Each stator tooth of a 184 V motor must be insulated from its coil, and the turns guided over the tooth's ends, by two equal pieces pushed on from either end: 144,000 a year. The tooth is 9.4 mm wide and 65.1 mm long, and free between radii of 34.9 and 51.8 mm; a folded liner 0.19 mm thick already lines the slots from end to end. A needle lays 24 turns of 1.3 mm wire in three layers, which stand up to 12 mm above the core, and needs a lane of 2.4 mm between the finished coils of neighbouring teeth, 30 degrees apart. A flat circuit board rests above the coil ends, and the winding runs at about 100 °C.

Glass-filled PBT of V0 grade keeps its shape beside a hot winding, and at this number injection moulding is the plain choice.

Two legs, 26 mm long, slide along the tooth, 0.2 mm off its flanks, which is the room that the slot liner takes. Those of the opposite piece leave about 13 mm in the middle to the slot liner alone, so one moulding serves both ends and needs no overlap. The legs have half a degree of draft, so at their tips they stand 0.43 mm off the flanks.

Over the tooth's end the wall becomes a half-round arch of 6.25 mm outer radius. The wire bends round it without meeting a corner. Walls are 1.35 mm thick at the core's end, and the draft thins them to 0.9 mm at the legs' tips and 1.13 mm at the cheeks' tops. The thin ends set first, so the plastic should enter where the wall is thick, through the outer cheek's back just above the core's end: there the gate's stub touches no wire, while on the arch it could nick the enamel. Two cheeks keep the turns in place: the inner one is 15.4 mm wide, the outer one 24.6 mm, since the slot widens outward. Both stand 12.6 mm high, 0.6 mm above the highest turn, and carry the board clear of the copper.

Under the arch the cheeks' draft is reversed. The mould's core leaves the hollow there downward, and with the draft that the cheeks have above the arch, the hollow would be 0.04 mm longer at each end at its crown than at its mouth, and would catch on the core. So the cheeks' faces inside the hollow lean half a degree the other way: it is 13.8 mm long at its mouth and 13.7 mm at its crown.

CAD program (CadQuery, mm):

```python
"""Tooth insulator. Half a bobbin: two legs hold the slot liners, and an arch between two cheeks carries the turns over the tooth's end."""

import cadquery as cq

TOOTH_W = 9.4
TIP_BACK_R = 34.9
YOKE_R = 51.8
INSULATOR_WALL, INSULATOR_PLAY, INSULATOR_DRAFT = 1.35, 0.2, 0.5
INSULATOR_H, INSULATOR_LEG, INNER_CHEEK_W, OUTER_CHEEK_W = 12.6, 26, 15.4, 24.6

inside, low, high = TOOTH_W / 2 + INSULATOR_PLAY, TIP_BACK_R + INSULATOR_PLAY, YOKE_R - INSULATOR_PLAY
outside, inner, outer, wall = inside + INSULATOR_WALL, INNER_CHEEK_W / 2, OUTER_CHEEK_W / 2, INSULATOR_WALL


def half_round(radius):
    """A half cylinder over the tooth, from the middle of one cheek to the middle of the other."""
    return (
        cq.Workplane("XZ", origin=(0, low + wall / 2, 0))
        .moveTo(radius, 0)
        .threePointArc((0, radius), (-radius, 0))
        .close()
        .extrude(low + wall - high)
    )


leg = (
    cq.Workplane("XY")
    .moveTo(inside + 0.5, low)
    .lineTo(inner, low)
    .lineTo(inner, low + wall)
    .lineTo(outside + 0.3, low + wall)
    .tangentArcPoint((-0.3, 0.3))
    .lineTo(outside, high - wall - 0.3)
    .tangentArcPoint((0.3, 0.3))
    .lineTo(outer, high - wall)
    .lineTo(outer, high)
    .lineTo(inside + 0.5, high)
    .tangentArcPoint((-0.5, -0.5))
    .lineTo(inside, low + 0.5)
    .tangentArcPoint((0.5, -0.5))
    .close()
    .extrude(-INSULATOR_LEG, taper=INSULATOR_DRAFT)
)
insulator = leg.mirror("YZ", union=True)

for half, y in ((inner, low), (outer, high - wall)):
    cheek = (
        cq.Workplane("XY")
        .center(0, y + wall / 2)
        .rect(2 * half, wall)
        .extrude(INSULATOR_H, taper=INSULATOR_DRAFT)
    )
    insulator = insulator.union(cheek)

# the mould's core leaves downward, so under the arch the cheeks' faces lean toward each other
core = (
    cq.Workplane("XY")
    .center(0, (low + high) / 2)
    .rect(2 * outside, high - low - 2 * wall)
    .extrude(outside, taper=INSULATOR_DRAFT)
    .intersect(half_round(inside))
)
arch = half_round(outside).cut(core)

result = insulator.union(arch)
```
